- A walking toy's white boot; the leg rolls in it, and the whole robot, 326 g, can stand on one.
- Datum: the hip's axis; x outboard, y aft, z from the ground.
- Leg: 20 wide, 35 deep, underside at z 7.3 with 6.4 mm corner radii. It rolls 25 degrees both ways about a fore-and-aft axis at z 15.5.
- Ankle supports: two uprights, 15 wide, standing at z 5.4 from y 17.8 to 21.2, fore and aft. Each takes 1.7 x 6 screws from below at x ±4.8, y ±19.5, and has a tongue 3 x 2.2, 1.2 long, centred at y ±20.1. Up to 15 N a screw.
- Sole: joins at z 4, with 2 x 8 screws at x -1 and 17.5, y ±29.5.
- The other foot's boundary is at x -18.5.
- One left and one right a robot, 120,000 a year in all.

Rolled 25 degrees, the leg reaches about 15.5 mm inboard at the height of the shoe's rim. A wall outside that would almost touch the other shoe. So the well is open inboard, and the shoe ends at x -13.6, which leaves 9.8 mm between the feet.

The well's floor is at z 5.4, and the rolling leg's corner clears it by 0.5 mm. Outboard the wall rises from x 16.7 with a little draft, and at the rim it is 1.4 mm beyond the rolled leg. The well is 42.8 mm long, just enough for the leg and its two supports.

Toe and heel are alike, 39 mm each way, so turning the piece round makes the other foot, and one mould serves both.

It is injection moulded in white ABS with 1.6 mm walls, hollow from below. The 1.4 mm floor has screw holes and slots for the supports. Four bosses with pilots 11 mm deep take the screws of the sole, which also closes the hollow.

The part in build123d (millimetres):

```python
"""Shoe. Toe and heel are alike, so one mould serves both feet. +x is outboard."""

import functools
import math
from build123d import *

RIB_DRAFT = 0.6
BIG_PILOT = 1.6
BIG_BOSS = 4.0
SMALL_CLEAR = 2.0
SHOE_ROWS = [(4, -13.6, 30.1, 39, 4.2, 3.6), (9, -13.3, 29.7, 38.6, 4.2, 3.6), (12, -13.1, 29.1, 37.7, 4.3, 3.6), (15, -12.8, 28.1, 35.7, 4.5, 3.6), (18, -12.3, 26.6, 31.3, 5, 3.6),
             (20, -11.8, 25.3, 27.6, 6, 3.7), (22, -11.1, 23.7, 24.9, 7, 3.8), (23.5, -10.5, 21.9, 23.9, 7, 4), (25, -9.9, 19, 23.4, 7, 4.2)]
SOLE_Z, SHOE_WALL = (0.6, 4), 1.6
WELL_X, WELL_HALF, WELL_R, WELL_FLOOR = 16.7, 21.4, 8, 5.4
ANKLE_PLATE_Y = (17.8, 21.2)
ANKLE_SCREW_X = 4.8
SOLE_SCREWS = [(x, y) for x in (-1, 17.5) for y in (-29.5, 29.5)]
CUT = Mode.SUBTRACT
ASIDE = Mode.PRIVATE
UP = Vector(0, 0, 1)
SIDES = (1, -1)
FAR = 200


def sin(degrees):
    return math.sin(math.radians(degrees))


def cos(degrees):
    return math.cos(math.radians(degrees))


def tan(degrees):
    return math.tan(math.radians(degrees))


def block(x=(-FAR, FAR), y=(-FAR, FAR), z=(-FAR, FAR)):
    """The room between two values on each axis."""
    x, y, z = sorted(x), sorted(y), sorted(z)
    return Solid.make_box(x[1] - x[0], y[1] - y[0], z[1] - z[0], Plane((x[0], y[0], z[0])))


def boss(tip, way, d, length, draft=RIB_DRAFT):
    """A drafted post or core pin, d across at its tip, which widens along way toward its root."""
    return Solid.make_cone(d / 2, d / 2 + length * tan(draft), length, Plane(tip, z_dir=way))


def pilot(mouth, way, d, depth):
    """A drafted hole for a thread-forming screw, d across at half its depth."""
    return boss(Vector(mouth) + Vector(way) * depth, -Vector(way), d - depth * tan(RIB_DRAFT), depth)


def squircle(angle, fullness):
    """A point of the unit superellipse."""
    reach = (abs(cos(angle)) ** fullness + abs(sin(angle)) ** fullness) ** (-1 / fullness)
    return reach * cos(angle), reach * sin(angle)


def closed_curve(points):
    return Wire([Edge.make_spline(points, periodic=True, parameters=list(range(len(points) + 1)))])


def rounded(plane, size, r, inset=0, at=(0, 0)):
    """A rounded rectangle, drawn in all round by inset."""
    with BuildSketch(mode=ASIDE) as outline:
        with Locations(at):
            RectangleRounded(size[0] - 2 * inset, size[1] - 2 * inset, max(r - inset, 0.3))
    return plane * outline.face()


def faired(rows, count, step):
    """count rows at even steps, on curves through the given rows that never overshoot them."""
    steps = [step(a, b) for a, b in zip(rows, rows[1:])]
    rates = [[(v - u) / h for u, v in zip(a, b)] for a, b, h in zip(rows, rows[1:], steps)]
    slopes = [rates[0], *([2 * p * q / (p + q) if p * q > 0 else 0 for p, q in zip(a, b)] for a, b in zip(rates, rates[1:])), rates[-1]]
    out = []
    for i in range(count):
        s, k = i * sum(steps) / (count - 1), 0
        while k < len(steps) - 1 and s > steps[k]:
            s, k = s - steps[k], k + 1
        t, h = s / steps[k], steps[k]
        out.append([(1 + 2 * t) * (1 - t) ** 2 * a + t * (1 - t) ** 2 * h * p + t * t * (3 - 2 * t) * b + t * t * (t - 1) * h * q
                    for a, b, p, q in zip(rows[k], rows[k + 1], slopes[k], slopes[k + 1])])
    return out


def shoe_section(z, x0, x1, half, full_in, full_out, inset=0.0):
    spots = [squircle(angle, full_in if cos(angle) < 0 else full_out) for angle in (180 + 7.5 * k for k in range(48))]
    return Face(closed_curve([((x0 + x1) / 2 + u * ((x1 - x0) / 2 - inset), v * (half - inset), z) for u, v in spots]))


@functools.cache
def shoe_skin(inset=0.0):
    rows = faired(SHOE_ROWS, 16, lambda a, b: math.dist(a[:4], b[:4]))
    sections = []
    for k, (z, *sizes, full_in, full_out) in enumerate(rows):
        below, above = rows[max(k - 1, 0)], rows[min(k + 1, len(rows) - 1)]
        x0, x1, half = (size - way * inset * math.hypot(1, (b - a) / (above[0] - below[0])) for size, way, a, b in zip(sizes, (-1, 1, 1), below[1:], above[1:]))
        sections.append(shoe_section(z - inset * (k == 0), x0, x1, half, full_in, full_out).outer_wire())
    return Solid.make_loft(sections)


def shoe_well(more=0.0):
    """The well in which the leg rolls; it is open on the inboard side."""
    floor = WELL_FLOOR - 2 * more
    return [rounded(Plane.XY.offset(z), (60, 2 * WELL_HALF), WELL_R, -more - (z - WELL_FLOOR) * tan(RIB_DRAFT), (WELL_X - 30, 0)) for z in (floor, 30)]


with BuildPart(mode=ASIDE) as room:
    add(shoe_skin(SHOE_WALL))
    loft(shoe_well(SHOE_WALL), mode=CUT)
    add([block(z=(22.5, FAR)), *(boss((x, y, SOLE_Z[1]), UP, BIG_BOSS, 20) for x, y in SOLE_SCREWS)], mode=CUT)
with BuildPart() as shoe:
    add(shoe_skin())
    loft(shoe_well(), mode=CUT)
    add(room.part, mode=CUT)
    add([pilot((x, y, SOLE_Z[1]), UP, BIG_PILOT - 0.05, 11) for x, y in SOLE_SCREWS], mode=CUT)
    with BuildSketch(Plane.XY.offset(SOLE_Z[1])):
        with Locations([(side * ANKLE_SCREW_X, way * sum(ANKLE_PLATE_Y) / 2) for side in SIDES for way in SIDES]):
            Circle(SMALL_CLEAR / 2)
        with Locations([(0, way * (ANKLE_PLATE_Y[1] - 1.1)) for way in SIDES]):
            Rectangle(3.2, 2.35)
    extrude(amount=WELL_FLOOR - SOLE_Z[1], mode=CUT)

result = shoe.part
```
